A prosthetic arm's battery lead ends in a small junction box, where the wearer unplugs the hand's supply. Design the open case; a flat lid closes it.

- At one end sits a push-pull socket with a 7 mm round body, 7 mm long, and an 8 mm flange outside.
- At the other end sits a strain relief with a 7 mm body, 7 mm long, and a 10 mm flange outside.
- Both lie on one axis and are glued in.
- Space for two soldered joints between them: at least 12 × 16 × 7 mm.
- The lid must come off for repair. It is 2 mm thick and has four clear holes, 12 × 24 mm apart, for 2.2 × 6.5 mm thread-forming screws.
- The box hangs on its lead beside the forearm: with its lid, at most 22 × 40 × 15 mm.
- It sees hand pulls on the plug, knocks and sweat.
- 200 a year.

The two glued fittings decide the shape. Each needs its full 7 mm of body supported, so the ends are solid blocks 7.5 mm thick with 7.1 mm bores. The bore axis lies 5 mm above the underside, in the middle of the 10 mm height, which leaves 1.45 mm of nylon above and below. At the mouths the round along the bottom edge thins the lower wall to 0.45 mm; 1 mm further in it is full again.

Between the blocks is a pocket of 15 × 19 × 8.6 mm for the joints, with 1.5 mm side walls and a 1.4 mm floor.

The end blocks also take four 1.7 mm pilot holes, 6 mm deep, for thread-forming screws. They stand 12 mm apart across the case and clear the bores by 1.6 mm.

At 200 a year a mould would not pay for so small a box, so it is printed in PA12 powder. Printing holds about ±0.2 mm, and the fittings have only 0.1 mm of play, so a bore may come out at 6.9 mm, too tight for a 7 mm body: a 7.1 mm drill goes through both before the fittings are glued in. The outside is 18 × 34 mm, with 4 mm corners and a 1 mm round along the bottom edge so that it does not catch on a sleeve.

The case does not keep sweat out: the lid lies flat on the rim without a seal, and the two joints carry the battery's voltage. So each joint gets its own adhesive-lined heat-shrink sleeve, from the socket to 3 mm up the wire's insulation, before the lid goes on. The sleeves are slipped onto the wires before soldering.

The model, in CadQuery:

```python
"""Junction case."""

import cadquery as cq

JUNCTION, JUNCTION_SCREWS, JUNCTION_LID = (18, 34, 12), (12, 24), 2
JUNCTION_SEAM = JUNCTION[2] / 2 - JUNCTION_LID

case = (
    cq.Workplane("XY", origin=(0, 0, -JUNCTION[2] / 2))
    .rect(JUNCTION[0], JUNCTION[1])
    .extrude(JUNCTION[2] - JUNCTION_LID)
    .edges("|Z")
    .fillet(4)
    .faces("<Z")
    .edges()
    .fillet(1)
)

cavity = cq.Workplane("XY", origin=(0, 0, 1.4 - JUNCTION[2] / 2)).box(
    JUNCTION[0] - 3, JUNCTION_SCREWS[1] - 5, JUNCTION[2], centered=(True, True, False)
)

# drilled 7.1 after printing
bore = (
    cq.Workplane("XZ", origin=(0, 0, -JUNCTION_LID / 2))
    .circle(7.1 / 2)
    .extrude(JUNCTION[1] / 2 + 1, both=True)
)

result = (
    case.cut(cavity)
    .cut(bore)
    .faces(">Z")
    .workplane(origin=(0, 0, JUNCTION_SEAM))
    .rarray(*JUNCTION_SCREWS, 2, 2)
    .hole(2 * 0.85, 6)
)
```
